- Closes the open end of a prosthetic thumb's motor housing and carries the soft tip beyond it.
- Datum: a 4 mm cross pin, 12 mm long, through the housing; x toward the tip, z toward the back of the thumb.
- Housing: ends at x = 3.3. There it is 11.6 mm wide, from z = -6.9 to 4.9. Its bore is 10.1 mm, with the axis at z = -1.
- The motor's rear face lies at x = -5.4. The motor must not creep back by more than 0.5 mm.
- Two thin leads leave the motor's rear and go down through a notch in the housing's underside.
- A silicone cover is pulled over housing and tip from the front. It ends at x = 16 and must not slip off in use.
- Pinch load: 15 N across the tip, at x = 9.
- Yearly need: 150.

The load is light: 15 N at 5.7 mm from the housing's mouth is under 0.1 N m. The shape mixes a round plug with a tapered nose, so it is sintered from PA12 in one piece.

The plug is 9.8 mm across and enters the 10.1 mm bore. It stops 0.3 mm behind the motor, which keeps the motor in place without pressing on it. A little more than the lower half of its first 3.5 mm is left away, so that the leads can turn down into the notch. The cross pin goes through a 4 mm hole in the plug.

Outside the housing come a 2 mm neck and then a head, 0.6 mm larger all round. The silicone closes behind that shoulder and stays on. From 10.6 mm wide the head tapers to 8 mm at x = 10.5, so that the cover slides over it and 5.5 mm of soft tip remain in front.

CAD program (CadQuery, mm):

```python
"""Thumb core. Closes the thumb's housing and carries the pad. Origin: its cross pin"""

import cadquery as cq

MODULE = 0.5
TEETH = 17
SHIFT = 0.5
WORM_PITCH_D = 5.8
WHEEL_PITCH_R = MODULE * TEETH / 2
CENTRES = WORM_PITCH_D / 2 + WHEEL_PITCH_R + SHIFT * MODULE
MOTOR_L = 34
MOTOR_FACE = 6.6
BUSH_HOLE = 4
HOUSING_W = 11.6
HOUSING_TOP = 13.3
FIRST_L = 46
MIDDLE_Z = 8.4
HOUSING_NOSE = 3.3
LID_PLUG_D = 9.8
LEAD_ROOM = 3.5
MOTOR_GAP = 0.3
CORE_END, CORE_W, CORE_BOTTOM, CORE_TOP, CORE_NECK_L, CORE_BARB = 56.5, 8, 2, 8.5, 2, 0.6


def motor_plug(core, length, motor):
    """The core's spigot: it keeps the motor from backing out, leaves room for its leads, and is pinned across."""
    rear = MOTOR_FACE + motor + MOTOR_GAP - length
    plug = (
        cq.Workplane("YZ", origin=(rear, 0, CENTRES - MIDDLE_Z))
        .circle(LID_PLUG_D / 2)
        .extrude(HOUSING_NOSE - rear)
    )
    leads = (
        cq.Workplane("XY")
        .box(LEAD_ROOM, HOUSING_W, MIDDLE_Z, centered=(False, True, False))
        .translate((rear, 0, -MIDDLE_Z))
    )
    pin = cq.Workplane("XZ").circle(BUSH_HOLE / 2).extrude(HOUSING_W / 2, both=True)
    return core.union(plug).cut(leads).cut(pin)


def core_section(x, width, bottom, top):
    return (
        cq.Sketch()
        .rect(width, top - bottom)
        .vertices()
        .fillet(2.5)
        .moved(cq.Location(cq.Vector(0, (bottom + top) / 2, x)))
    )


def core_nose():
    """A neck and a tapered head, whose shoulder keeps the cover on"""
    root, width, top = FIRST_L + HOUSING_NOSE, HOUSING_W - 1, HOUSING_TOP - 1
    neck = (
        cq.Workplane("YZ")
        .placeSketch(core_section(root, width - 2 * CORE_BARB, CORE_BOTTOM + CORE_BARB, top - CORE_BARB))
        .extrude(CORE_NECK_L)
    )
    head = (
        cq.Workplane("YZ")
        .placeSketch(
            core_section(root + CORE_NECK_L, width, CORE_BOTTOM, top),
            core_section(CORE_END, CORE_W, CORE_BOTTOM, CORE_TOP),
        )
        .loft()
    )
    return neck.union(head)


core = core_nose().translate((-FIRST_L, 0, -MIDDLE_Z))

result = motor_plug(core, FIRST_L, MOTOR_L)
```
